A porcelain bead is the handle knob of a small hand mill. It must roll freely under the fingers, and this part holds it to the crank.

From the top of the metal spool the bead stands on: the bead is 13.1 mm long with a 7.6 mm bore, and should have 0.2 to 0.5 mm of end play. It must never be squeezed. Below, the spool is 14 mm long with a 5.2 mm bore. Under that is the crank's end, 6 mm thick and tapped M5 right through; nothing should stick out beneath. The same part has to clamp the spool to the crank.

In a jam the hand pushes the bead sideways with 56 N at half its height. The top end is visible and under the palm, so no sharp tool slots. One per mill, 1,000 a year.

The main risk is squeezing the bead, so the pin has a shoulder. A 7 mm axle, 13.5 mm long, stands on the spool, and its 5 mm shank runs down through spool and crank. Tightening clamps the spool and leaves the bead 0.4 mm of end play and 0.6 mm on its bore.

The shank is 20 mm long, the spool plus the crank's 6 mm, so it ends flush underneath. The last 8 mm are threaded M5. If the spool gave no support, 56 N at 20.5 mm would put 1,150 N mm on the 4.0 mm thread core, about 180 MPa. Clamped, it sees less.

I turn it from C360 brass bar, which cuts cleanly and touches no food. The head has an 11.8 mm flange, wider than the bead's bore, and an 11 mm ball above it for the palm. The flange's milled edge gives a grip for screwing the pin home, and threadlocker keeps it there.

The model, in CadQuery:

```python
"""Knob pin."""

from math import acos, atan2, cos, hypot, pi, sin, sqrt, tan
import cadquery as cq

FINE_COVE_R = 0.8
KNURL_PITCH = 1
KNURL_DEPTH = 0.25
M5 = 5
M5_CHAMFER = 0.6
BOSS_UP = 1.5
BOSS_DOWN = 4.5
SEAT_H = 14
KNOB_H = 13.1
KNOB_PLAY = 0.4
AXLE_D = 7
HEAD_H, HEAD_D, HEAD_T, HEAD_NECK_D, HEAD_BALL_D, HEAD_BALL_Z = 10.5, 11.8, 1.5, 9.8, 11, 5.1
SHANK_L = SEAT_H + BOSS_UP + BOSS_DOWN


def ball(outline, rim, neck_d, cove_r, ball_d, centre, top):
    """An outline from a flange's rim through a cove and over a ball, to the axis at height top."""
    r, out = ball_d / 2, neck_d / 2 + cove_r
    rise = acos(out / (r + cove_r))
    hollow = (out, centre - out * tan(rise))
    to_rim = (rim[0] - hollow[0], rim[1] - hollow[1])
    fall = pi + atan2(to_rim[1], to_rim[0]) - acos(cove_r / hypot(*to_rim))
    crown = (sqrt(r * r - (top - centre) ** 2), top)

    def cove(angle):
        return (hollow[0] + cove_r * cos(angle), hollow[1] + cove_r * sin(angle))

    return (
        outline.lineTo(*cove(pi + fall))
        .threePointArc(cove(pi + (fall - rise) / 2), cove(pi - rise))
        .threePointArc((r, centre), crown)
        .lineTo(0, top)
    )


def knurl(d, z, height):
    """The grooves of a straight knurl round a rim."""
    count = round(pi * d / KNURL_PITCH)
    return (
        cq.Workplane("XY", origin=(0, 0, z))
        .polarArray(d / 2, 180 / count, 360, count)
        .polygon(4, 2 * KNURL_DEPTH)
        .extrude(height)
    )


head = KNOB_H + KNOB_PLAY
rim = (HEAD_D / 2, head + HEAD_T)
section = (
    cq.Workplane("XZ")
    .moveTo(0, -SHANK_L)
    .lineTo(M5 / 2 - M5_CHAMFER, -SHANK_L)
    .lineTo(M5 / 2, -SHANK_L + M5_CHAMFER)
    .lineTo(M5 / 2, 0)
    .lineTo(AXLE_D / 2, 0)
    .lineTo(AXLE_D / 2, head)
    .lineTo(HEAD_D / 2, head)
    .lineTo(*rim)
)
section = ball(section, rim, HEAD_NECK_D, FINE_COVE_R, HEAD_BALL_D, head + HEAD_BALL_Z, head + HEAD_H)
pin = section.close().revolve(360, (0, 0, 0), (0, 1, 0))

result = pin.cut(knurl(HEAD_D, head, HEAD_T + 0.5))
```
